A grinding machine's cabinet has a wet front room with the coolant tank and a dry rear room with the electrics. This part separates them. Heights are from the cabinet floor, x from its middle.

- It stands on the floor, against the front faces of two 50 mm square posts (|x| 273 to 323) and of a cross rail between them (height 702 to 752).
- Two more rails run front to back above the posts, at |x| 273 to 323, from height 702 up. The cabinet's sides are at |x| 323. Posts and rails are tubes with corners rounded to radius 8.
- No splash may pass at any edge.
- M20 cable glands at (124, 642), (86, 642) and (-254, 402); an M12 gland at (-240, 677).
- A switchboard of about 16 kg hangs on its rear at x ±185, heights 61 and 593. It is screwed to four M6 bosses, 16 in diameter and 11.5 long, that are welded to the sheet there, so the sheet needs no holes for it.
- 180 a year.

The wall has to be tight, carry a light switchboard and let four cables through. A flat 2 mm sheet of DC01 does this, with sealant in four corners at its top, down both side edges and along the lower edge; it is laser-cut with its holes and painted with the frame.

The main field is 646 mm wide and 702 mm high, so it fills the space between the cabinet's sides and ends under the two lengthwise rails. Between those rails a tongue 545 mm wide rises another 20 mm. It laps the face of the cross rail, and a lap can be welded tight without a close fit at the edge. The tongue has 0.5 mm of play at each end.

The bare sheet would not be tight under the lengthwise rails: their rounded corners leave two openings above its edge at each rail, about 8 mm wide and high. Oil-resistant polyurethane sealant fills all four. From its square corner to the rail's curve each measures only 8 x 1.41 - 8 = 3.3 mm, and under 4 mm beside the tongue with its play, so a bead bridges it. The sealant also covers the play at the tongue's ends, and runs on down both side edges, which only butt against the cabinet's sides, and along the lower edge, so that short welds to the floor are enough there. It is put on after painting, from the wet side, while the front room is still empty: about 2.1 m of bead for each machine.

The gland holes are 20.2 and 12.2 mm. The switchboard's 160 N is shared by four points, about 40 N each, so the sheet needs no folded ribs.

The part in FreeCAD (millimetres):

```python
"""Partition."""

import FreeCAD as App
import Part
from FreeCAD import Vector


def grid(us, vs):
    """Every pair of the two rows of coordinates."""
    return [(u, v) for u in us for v in vs]


SKIN = 2  # painted sheet
CAB_W = 650
CAB_Z = 105
TUBE = 50
FRAME_W = CAB_W - 2 * SKIN
DECK_Z = 910
FLOOR_Z = CAB_Z + TUBE
FLOOR_T = 3
FLOOR_TOP = FLOOR_Z + FLOOR_T
POST_L = DECK_Z - TUBE - FLOOR_Z
PARTITION_LAP = 20
POST_X = (FRAME_W - TUBE) / 2
JAMB_X = POST_X - TUBE / 2
MOTOR_GLANDS = grid((124, 86), [800])
GLAND_HOLE = 20.2
INTERLOCK_GLAND = (-254, 560)
INDEX_GLAND = (-240, 835)
INDEX_GLAND_HOLE = 12.2


def shift(places, u=0, v=0):
    return [(a + u, b + v) for a, b in places]


def sheet(half_width, height):
    return Part.makeBox(2 * half_width, SKIN, height, Vector(-half_width, 0, 0))


def drill(d, places):
    return [Part.makeCylinder(d / 2, SKIN + 2, Vector(x, -1, z), Vector(0, 1, 0)) for x, z in places]


partition = sheet(FRAME_W / 2, POST_L - FLOOR_T)  # sealed to the lengthwise rails, the cabinet's sides and the floor after painting
partition = partition.fuse(sheet(JAMB_X - 0.5, POST_L - FLOOR_T + PARTITION_LAP))  # it laps the cross rail, and is welded tight to it
partition = partition.removeSplitter()
holes = drill(GLAND_HOLE, shift([*MOTOR_GLANDS, INTERLOCK_GLAND], 0, -FLOOR_TOP))
holes += drill(INDEX_GLAND_HOLE, shift([INDEX_GLAND], 0, -FLOOR_TOP))
partition = partition.cut(holes)

result = partition
Part.show(result)
```
